Under the toe of each foot of a small toy robot a free roller carries the front of the foot, while driven wheels behind do the pushing.

- Axle: a fixed plastic post, Ø4.5, its centre 5 mm above the floor.
- The post stands between two bosses, Ø6.8 and Ø7.2, whose faces are 6.4 mm apart.
- The opening in the sole is 7.4 mm wide along the axle.
- Speed over the floor: 0.15 m/s, both ways, on tables and hard floors.
- When the robot turns on the spot, the toe is dragged sideways and should hardly resist.
- Normal load is about 0.4 N. A child leaning on the robot can put 25 N on one toe.
- No grease will be renewed in its life. Make 200,000 a year.

An axle 5 mm up means a Ø10 roller. I make it 6 mm wide, which leaves 0.4 mm of end play between the bosses.

The toe has to slide sideways in turns, so a rubber tread would be wrong. Plain moulded acetal slips easily on the floor and runs dry on the plastic post. The bore is Ø4.7, 0.2 mm over the post, and opens slightly toward one end for the core. With 25 N on it the bearing pressure is 25/(4.5 × 6) = 0.9 MPa.

The tread is 0.04 mm higher in the middle and its edges are bevelled, so no sharp rim digs in when the toe is dragged. The widest line is also where the mould parts.

The gate is on one side face at 4.1 mm radius. There its stub clears either boss and stays off the tread.

The part in FreeCAD (millimetres):

```python
"""Roller, drawn about its own centre with the axle along z; in the foot the axle lies level, 5 mm above the floor."""

import FreeCAD as App
import Part
from FreeCAD import Vector

ROLLER_D = 10
ROLLER_HALF = 3
ROLLER_PIN_D = 4.5


def turned(*points):
    """A solid of revolution about Z through the points (along, radius)."""
    corners = [Vector(radius, 0, along) for along, radius in points]
    profile = Part.Face(Part.makePolygon(corners + corners[:1]))
    return profile.revolve(Vector(0, 0, 0), Vector(0, 0, 1), 360)


r, hole = ROLLER_D / 2, ROLLER_PIN_D / 2 + 0.1
roller = turned(
    (-ROLLER_HALF, hole + 0.06),
    (-ROLLER_HALF, r - 0.5),
    (0.6 - ROLLER_HALF, r - 0.04),
    (0, r),
    (ROLLER_HALF - 0.6, r - 0.04),
    (ROLLER_HALF, r - 0.5),
    (ROLLER_HALF, hole),
)

result = roller
Part.show(result)
```
